Two battery packs, 3.9 kg together, lie side by side in a drone's nose, and this cross frame stops them from sliding forward. Heights are from the ground and widths from the centreline. The hull's inside there is about 174 mm wide at its widest, at height 252, and its floor is at 190. A 4 mm tray at height 200 to 204 carries the packs and ends in a tab 60 mm wide. The packs stand on it up to height 279 and press on a foam pad centred at 241.5. A strap runs round packs and frame at that height, 64.5 mm from the centreline. Power leads up to 5 mm thick pass on both sides, 77 mm out at heights 224 to 250. To come out, the packs rise by 62 mm and slide forward over the frame. A 3 g manoeuvre pushes with 115 N. Quantity: 100 a year.

The frame must be high enough to hold the packs and low enough to let them out. I stop it at height 262. That backs 58 of the packs' 75 mm, and a lifted pack clears it by 4 mm.

It is laser-cut from 4 mm plywood, which is light, bonds well to the hull and needs no tool. Its lower part follows the hull's inside, less the glue line. Above height 216 it narrows to 64.3 mm each side of the centreline. The strap can then pass round it, and the power leads have a free way along both walls.

The push of 115 N acts 37.5 mm above the tray. At the tray's top the frame is about 142 mm wide, of which the slot for the tab leaves 82 mm. The push bends this section by 115 × 37.5/219 = 19.7 MPa. Birch plywood bears over 40 MPa along its face grain but far less across it, so the frame must be cut with the face grain upright. A slot of 60.2 × 4.2 mm takes the tray's tab, so tray and frame locate each other before they are bonded.

The part in build123d (millimetres):

```python
"""Battery frame."""

import math
from bisect import bisect
from functools import cache
from itertools import accumulate
from build123d import *

CUT = Mode.SUBTRACT
SIDES = (1, -1)  # left, right
GLUE = 0.2  # bond line of the shells
PLY = 4
FAR = 2000
HULL_WALL = 1.5
PARTING = 252  # the widest line, where the two shells meet
HULL_DRAFT = 0.025
HULL = [  # y, half width, belly, back, fullness above and below
    (-364, 3, 250, 254, 2, 2), (-361, 13, 241, 263, 2, 2), (-352, 25, 230, 275, 2, 2.1), (-335, 38, 218, 287, 2.1, 2.2),
    (-300, 54, 206, 304, 2.2, 2.4), (-250, 70, 197, 323, 2.3, 2.7), (-150, 91, 187, 349, 2.5, 3.1), (-50, 103, 181, 368, 2.7, 3.4),
    (50, 108, 178, 378, 3, 3.6), (180, 108, 178, 380, 3.2, 3.6), (300, 103, 178, 376, 3.2, 3.6), (400, 94, 178, 370, 3, 3.4),
    (520, 76, 192, 360, 2.7, 2.8), (660, 56, 211, 347, 2.4, 2.4), (840, 40, 226, 331, 2.2, 2.2), (1000, 30, 233, 317, 2.2, 2.2),
    (1240, 17, 239, 301, 2.2, 2.2)]
TAB = 30
BATTERY_FRAME_Y, BATTERY_FRAME_TOP, BATTERY_FRAME_SHOULDER = -162, 262, 216
TRAY_Z = 200
PACK = (63, 195, 75)
END_STRAP_X = PACK[0] + 1.5


def even(rows, count, weight=2):
    """Rows at even steps, on curves that pass through the given ones and never overshoot them."""
    steps = [math.hypot(b[0] - a[0], weight * max(abs(v - u) for u, v in zip(a[1:], b[1:]))) for a, b in zip(rows, rows[1:])]
    rates = [[(v - u) / h for u, v in zip(a, b)] for a, b, h in zip(rows, rows[1:], steps)]
    slopes = [rates[0], *([2 * p * q / (p + q) if p * q > 0 else 0 for p, q in zip(a, b)] for a, b in zip(rates, rates[1:])), rates[-1]]
    out = []
    for i in range(count):
        s, k = i * sum(steps) / (count - 1), 0
        while k < len(steps) - 1 and s > steps[k]:
            s, k = s - steps[k], k + 1
        t, h = s / steps[k], steps[k]
        out.append([(1 + 2 * t) * (1 - t) ** 2 * a + t * (1 - t) ** 2 * h * p + t * t * (3 - 2 * t) * b + t * t * (t - 1) * h * q
                    for a, b, p, q in zip(rows[k], rows[k + 1], slopes[k], slopes[k + 1])])
    return out


def half_outline(row, side, mid, draft):
    """Seventeen evenly spaced points over (side 1) or under (-1) the widest line of a section."""
    y, half, z0, z1, above, below = row
    high, power = (z1 - mid, above) if side > 0 else (z0 - mid, below)
    turns = [k * math.pi / 400 for k in range(401)]
    rise = [math.sin(t) ** (2 / power) if 0 < k < 400 else 0 for k, t in enumerate(turns)]
    fine = [((half - draft * abs(high) * r) * math.copysign(abs(math.cos(t)) ** (2 / power), math.cos(t)), mid + high * r) for t, r in zip(turns, rise)]
    run = [0, *accumulate(math.dist(a, b) for a, b in zip(fine, fine[1:]))]
    points = []
    for s in (run[-1] * k / 16 for k in range(17)):
        i = min(bisect(run, s), 400) - 1
        x, z = (a + (b - a) * (s - run[i]) / (run[i + 1] - run[i]) for a, b in zip(fine[i], fine[i + 1]))
        points.append(Vector(x, y, z))
    return points


def sections(rows, count, side, inset=0, mid=0, draft=0, weight=2):
    """The upper or lower curves of a body along Y, inset from its surface."""
    grid = [half_outline(row, side, mid, draft) for row in even(rows, count, weight)]
    curves = []
    for k, ring in enumerate(grid):
        points = []
        for j, p in enumerate(ring):
            along = grid[min(k + 1, count - 1)][j] - grid[max(k - 1, 0)][j]
            across = ring[j + 1] - ring[j - 1] if 0 < j < 16 else Vector(0, 0, side if j == 0 else -side)
            q = p - along.cross(across).normalized() * (side * inset)
            points.append(q + along * ((points[0].Y - q.Y) / along.Y) if points else q)
        step = (points[1] - points[0]).length
        ends = [Vector(-draft, 0, up * side).normalized() * step for up in SIDES]
        curves.append(Edge.make_spline(points, ends, parameters=list(range(17)), scale=False))
    return curves


def body(rows, count, inset=0, mid=0, draft=0, weight=2):
    return Solid.make_loft([Wire(pair) for pair in zip(*(sections(rows, count, side, inset, mid, draft, weight) for side in SIDES))])


HULL_SECTIONS = 52
LINING = HULL_WALL + GLUE  # what is bonded inside the shells lies this far under the outside


@cache
def hull(inset=0):
    return body(HULL, HULL_SECTIONS, inset, PARTING, HULL_DRAFT)


def frame_outline(y, inset=LINING):
    """The inside of the hull at the narrower face of a frame, drawn in the XZ plane."""
    station = y if y < 180 else y + PLY
    cut = Face.make_rect(FAR, FAR, Plane.XZ.offset(-station)) & hull(inset)
    return Plane.XZ.to_local_coords(cut.faces()[0].moved(Location((0, -station, 0))))


def side_notches(x, width, z0, z1):
    with Locations(*((s * (x + width / 2), (z0 + z1) / 2) for s in SIDES)):
        Rectangle(width, z1 - z0, mode=CUT)


def window(x, z, width, high, radius):
    with Locations((x, z)):
        RectangleRounded(width, high, radius, mode=CUT)


with BuildPart() as part:
    with BuildSketch(Plane.XZ):
        add(frame_outline(BATTERY_FRAME_Y))
        window(0, BATTERY_FRAME_TOP + 100, 300, 200, 1)
        side_notches(END_STRAP_X - GLUE, 50, BATTERY_FRAME_SHOULDER, 400)
        with Locations((0, TRAY_Z + PLY / 2)):
            Rectangle(2 * TAB + GLUE, PLY + GLUE, mode=CUT)
    extrude(amount=-PLY)

result = part.part
```
